Box on a hoist motor's side for the limit switch and motor terminals. Origin: middle of the box's seat; x toward the drum, y up, z outward; mm.

- Motor pad: 70 x 72 about x = 7; M6 at (0, ±26), 16 mm lead hole at (-14, 0). Beyond x = -32, a cowl lies 3 mm behind the seat
- Limit switch: 36 x 62 x 36 at x = 25, M4 at y = ±24. Its 8 mm stem, 24.4 above the switch's foot, leaves along +x at z = 30.4 and slides 6 each way
- Terminal board: 20 x 58 at x = -33, M4 at y = ±25
- M20 x 1.5 cable gland from below; M4 earth screw
- Sheet lid: 100 x 98 inside, edge at z = 43.5, M4 screws through both x sides at z = 60
- 380 V; IP44
- 2000 a year; tooling repaid within two years

Die casting gives floor, walls, collar and rim in one shot; the die's payback is still to be costed. Aluminium also lets the box be earthed by a screw in its floor.

The floor is 6 mm thick. That puts the switch's stem, 24.4 mm above its foot, on the required 30.4 mm, and gives the M4 screws six millimetres of thread.

The lid slides over a rim that rises to 66 mm, with 0.4 mm of play a side at its foot, which is 99.2 x 97.2 mm. A play of 0.1 mm would be too little: as cast, 100 mm can come out 0.3 mm over, or 0.15 mm a side, and the sheet lid and any paint take up more; 0.4 mm leaves them 0.25 mm. On the rim's taper each 0.1 mm too much a side stops the lid 5.7 mm short, and its screws miss their holes. Its overlap of more than 20 mm takes the place of a gasket. Below it, a collar stands out 4 mm and shields the lid's edge. The die parts at this collar: the outside tapers 2 degrees toward the floor and 1 degree toward the rim, so no slide is needed for the walls.

 The stem's hole is 8.5 mm, which leaves a bare gap of 0.25 mm all round; IP44 has to be tested, here and at the lid. The terminal board's two M4 holes also run through the floor, outside the motor's pad, where water could get in; their screws go in with sealing thread locker and end flush with the seat, clear of the cowl.

The part in FreeCAD (millimetres):

```python
"""Switch box."""

import FreeCAD as App
import Part
from FreeCAD import Vector
from math import radians, tan

DRAFT = 1
POCKET_DRAFT = 2
SHELL_R = 162.5
ROD_D = 10
BRACKET_X = 146
BRACKET_ANGLE = -21
BRACKET_T = 2
BRACKET_FOOT, BRACKET_KICK, BRACKET_REACH = 17, 22, 14
CURL_R = ROD_D / 2 + 0.15
MAIN = (0, 0)
SWITCH_WALL = 4.25
SWITCH_COLLAR = (4, 5)
GLAND_SEAT_D = 29
SWITCH_PAD = 143
SWITCH_BOX = (100, 98, 42)
SWITCH_FLOOR = 6
SWITCH_LID_T, SWITCH_LID_SCREW_AT, SWITCH_CORNER, COLLAR_FILLET, LID_PLAY = 1.2, 60, 13, 1.5, 0.8  # the play is that of both sides together
LEAD_HOLE_D = 16
HOIST_EARTH = (-12, 30)
SWITCH_BOX_HOLES, LEAD_HOLE, SWITCH_GLAND = [(0, -26), (0, 26)], (-14, 0), (-10, 22)
LIMIT_SWITCH_X = 25
LIMIT_SWITCH_HOLES = [(0, -24), (0, 24)]
TERMINAL_X = -33
TERMINAL_HOLES = [(0, -25), (0, 25)]

X, Y, Z = Vector(1, 0, 0), Vector(0, 1, 0), Vector(0, 0, 1)


def move(x, y, z):
    return App.Placement(Vector(x, y, z), App.Rotation())


def turn(axis, angle):
    return App.Placement(Vector(0, 0, 0), App.Rotation(axis, angle))


def radial(angle, r, station):
    """A place on a cylinder, with z pointing outward and y round it."""
    return turn(Z, angle) * move(r, 0, station) * turn(Y, 90)


BRACKETS = [radial(BRACKET_ANGLE, SHELL_R, side * BRACKET_X) for side in (-1, 1)]
KICK = move(0, BRACKET_FOOT, 2 * BRACKET_T) * turn(X, BRACKET_KICK) * move(0, 0, -2 * BRACKET_T)
ROD_OUT = (BRACKETS[0] * KICK * move(0, BRACKET_REACH, BRACKET_T + CURL_R)).Base.x
SWITCH_ENTRY = move(SWITCH_GLAND[0], 1 - SWITCH_BOX[1] / 2, SWITCH_GLAND[1]) * turn(X, 90)
SWITCH_LID_SCREWS = [radial(angle, SWITCH_BOX[0] / 2 + SWITCH_LID_T, SWITCH_LID_SCREW_AT) for angle in (0, 180)]
PLUNGER = move(LIMIT_SWITCH_X, 0, ROD_OUT - SWITCH_PAD) * turn(Y, 90)


def lean(length, angle):
    return abs(length) * tan(radians(angle))


def rounded(width, height, radius, z):
    x, y = width / 2 - radius, height / 2 - radius
    centres = [(x, y), (-x, y), (-x, -y), (x, -y)]
    arcs = [Part.makeCircle(radius, Vector(cx, cy, z), Z, 90 * i, 90 * i + 90) for i, (cx, cy) in enumerate(centres)]
    edges = []
    for arc, following in zip(arcs, arcs[1:] + arcs[:1]):
        edges += [arc, Part.makeLine(arc.Vertexes[-1].Point, following.Vertexes[0].Point)]
    return Part.Wire(edges)


def bore(shape, d, start, end, places):
    """Round holes between two stations, at places."""
    for place in places:
        tool = Part.makeCylinder(d / 2, end - start, Vector(0, 0, start))
        shape = shape.cut(tool.transformed(place.toMatrix()))
    return shape


def drafted(grown, start, end, angle=DRAFT, corner=0):
    """A body that narrows from start to end, where its edge is rounded."""
    body = Part.makeLoft([switch_outline(grown, start), switch_outline(grown - lean(end - start, angle), end)], True, True)
    if corner:
        rim = [e for e in body.Edges if all(abs(v.Z - end) < 1e-4 for v in e.Vertexes)]
        body = body.makeFillet(corner, rim)
    return body


def holes(shape, table):
    """Each row: diameter, depth, places, and a pitch if it is tapped."""
    for d, depth, places, *_ in table:
        shape = bore(shape, d, -depth, 1, places)
    return shape


def switch_outline(grown, z):
    return rounded(SWITCH_BOX[0] + 2 * grown, SWITCH_BOX[1] + 2 * grown, SWITCH_CORNER + grown, z)


def switch_box_room():
    return drafted(-SWITCH_WALL, SWITCH_LID_SCREW_AT + 6, SWITCH_FLOOR, DRAFT, 1.5)


def switch_box_body():
    """It is drafted both ways from the collar under the rim of the lid."""
    depth, (out, height) = SWITCH_BOX[2], SWITCH_COLLAR
    body = drafted(lean(depth - height, POCKET_DRAFT), depth - height, 0, POCKET_DRAFT, 2)
    body = body.fuse(drafted(out, depth - height, depth, POCKET_DRAFT, 2))
    body = body.fuse(drafted(-LID_PLAY / 2, depth, SWITCH_LID_SCREW_AT + 6)).removeSplitter()
    level = [f for f in body.Faces if isinstance(f.Surface, Part.Plane) and abs(f.Surface.Axis.z) > 0.9999]
    inner = [e for f in level for w in f.Wires if not w.isSame(f.OuterWire) for e in w.Edges]
    return body.makeFillet(COLLAR_FILLET, inner).cut(switch_box_room())


def switch_box_holes():
    units = [(LIMIT_SWITCH_X + x, y) for x, y in LIMIT_SWITCH_HOLES] + [(TERMINAL_X + x, y) for x, y in TERMINAL_HOLES] + [HOIST_EARTH]
    floor = App.Placement()
    return [(6.6, 7, at(floor, SWITCH_FLOOR, SWITCH_BOX_HOLES)), (LEAD_HOLE_D, 7, at(floor, SWITCH_FLOOR, [LEAD_HOLE])), (4, 9, at(floor, SWITCH_FLOOR, units), 0.7),
            (20, 12, [SWITCH_ENTRY], 1.5), (8.5, 9, at(PLUNGER, SWITCH_BOX[0] / 2 + 1 - LIMIT_SWITCH_X)), (4, 9, SWITCH_LID_SCREWS, 0.7)]


def at(place, station, points=(MAIN,)):
    return [place * move(x, y, station) for x, y in points]


part = switch_box_body()
part = bore(part, GLAND_SEAT_D, 0, 6, [SWITCH_ENTRY])
part = holes(part, switch_box_holes())

result = part.removeSplitter()
Part.show(result)
```
